This piece supports the rear end of a drainage robot's pump outlet, a 200 mm tube on the centre line 170 mm above the floor with a 3 mm rubber strip under it, and must come off rearward with hand tools; it also keeps the robot's oil hoses, which droop rearward from 314 to 342 mm up, off the tracks, whose inner edges lie 152 mm from the centre and which stand up to 215 mm high beside this piece. It mounts on two flat plates with M8 threads 141 mm either side of the centre, 80 and 160 mm up, and clears two screw heads with 20 mm washers at 146.5 mm, 134 mm up. The robot may ground on it with 3,300 N, shock included, and hoses pulling 1,000 N at 30 degrees push 500 N sideways at a height of 279 mm; the need is 100 a year.

One flat plate does both jobs. A U-shaped seat 206 mm wide, open at the top, holds tube and rubber. Two guards rise beside it, leaning outward from 126 mm at the root to 162 mm at the tip, so they catch the hoses before the tracks do.

Guards and belly decide the steel. 500 N acting 98 mm above a root 13 mm wide (12.6 mm square to its lean) in 9.53 mm plate gives about 195 MPa. S235 would leave a factor of 1.2; S355 leaves 1.8.

Under the tube the belly is 24 mm deep. As a beam between bolts 282 mm apart, with 3,300 N in the middle, it sees 233 N m and 254 MPa, at which S235 would yield.

A notch 24 mm high in each outer edge clears the screw heads, so the saddle comes off without touching the tension. It is laser-cut and drilled 9 mm for four M8 bolts. The rim is broken on both faces, as hoses rub on it, and then painted.

The part in CadQuery (millimetres):

```python
"""Saddle, drawn lying flat: X runs across from the robot's centre line, Y up from the floor, Z through the plate.

In the names, Y means across and Z means up, as on the robot.
"""

import math

import cadquery as cq

PLATE_10 = 9.53
SIDES = (1, -1)  # left, right
CLEARANCE = {5: 5.5, 6: 6.6, 8: 9, 10: 11, 12: 13.5, 16: 17.5}
TRACK_IN = 91
TRACK_T = 12
TREAD_H = 10
AXLE_Z = TRACK_IN + TRACK_T + TREAD_H
FRAME_BOTTOM = 43
RAIL_TOP = 181
REAR_BOTTOM = 64
END_PLATE_Y = (120, 149)
SADDLE_BOLT_Y = 141
SADDLE_BOLT_Z = (80, 160)
SADDLE_NOTCH_Y = 134
SADDLE_NOTCH_H = 24
GUARD_ROOT_Y, GUARD_TIP_Y, GUARD_TOP = (126, 139), (152, 162), 279  # the saddle's two guards
TENSION_RISE = 21
TENSION_Z = AXLE_Z + TENSION_RISE
PUMP_Z = 170
OUTLET_D = 200
LINER_T = 3


def outline(*corners):
    """A plate through the corners (u, v, r), each rounded to r."""
    body = cq.Workplane("XY").polyline([(u, v) for u, v, r in corners]).close().extrude(PLATE_10)
    for u, v, r in corners:
        body = body.edges(cq.selectors.NearestToPointSelector((u, v, PLATE_10 / 2))).fillet(r)
    return body


def symmetric(*half):
    """An outline from its half at u > 0."""
    return outline(*half, *[(-u, *rest) for u, *rest in half[::-1]])


seat, half, notch = OUTLET_D + 2 * LINER_T, END_PLATE_Y[1], SADDLE_NOTCH_H / 2
guard = [(GUARD_ROOT_Y[1], RAIL_TOP, 2), (GUARD_TIP_Y[1], GUARD_TOP - 2, 4), (GUARD_TIP_Y[0], GUARD_TOP, 4), (GUARD_ROOT_Y[0], RAIL_TOP, 8)]

# the belly under the outlet
belly_top = TENSION_Z - notch
belly_half = math.sqrt((PUMP_Z - FRAME_BOTTOM) ** 2 - (PUMP_Z - belly_top) ** 2)
belly = (
    cq.Workplane("XY")
    .moveTo(-belly_half, belly_top)
    .threePointArc((0, FRAME_BOTTOM), (belly_half, belly_top))
    .close()
    .extrude(PLATE_10)
)

plate = (
    symmetric(
        (half, REAR_BOTTOM, 5),
        (half, TENSION_Z - notch, 4),
        (SADDLE_NOTCH_Y, TENSION_Z - notch, 8),
        (SADDLE_NOTCH_Y, TENSION_Z + notch, 8),
        (half, TENSION_Z + notch, 4),
        (half, RAIL_TOP, 6),
        *guard,
    )
    .union(belly)
    .edges("|Z")
    .edges(cq.selectors.BoxSelector((-seat / 2, REAR_BOTTOM - 1, 0), (seat / 2, REAR_BOTTOM + 1, PLATE_10)))
    .fillet(20)
)

outlet = cq.Workplane("XY").center(0, PUMP_Z + seat / 2).slot2D(2 * seat, seat, 90).extrude(PLATE_10)
bolts = (
    cq.Workplane("XY")
    .pushPoints([(side * SADDLE_BOLT_Y, z) for side in SIDES for z in SADDLE_BOLT_Z])
    .circle(CLEARANCE[8] / 2)
    .extrude(PLATE_10)
)

result = plate.cut(outlet).cut(bolts)
```
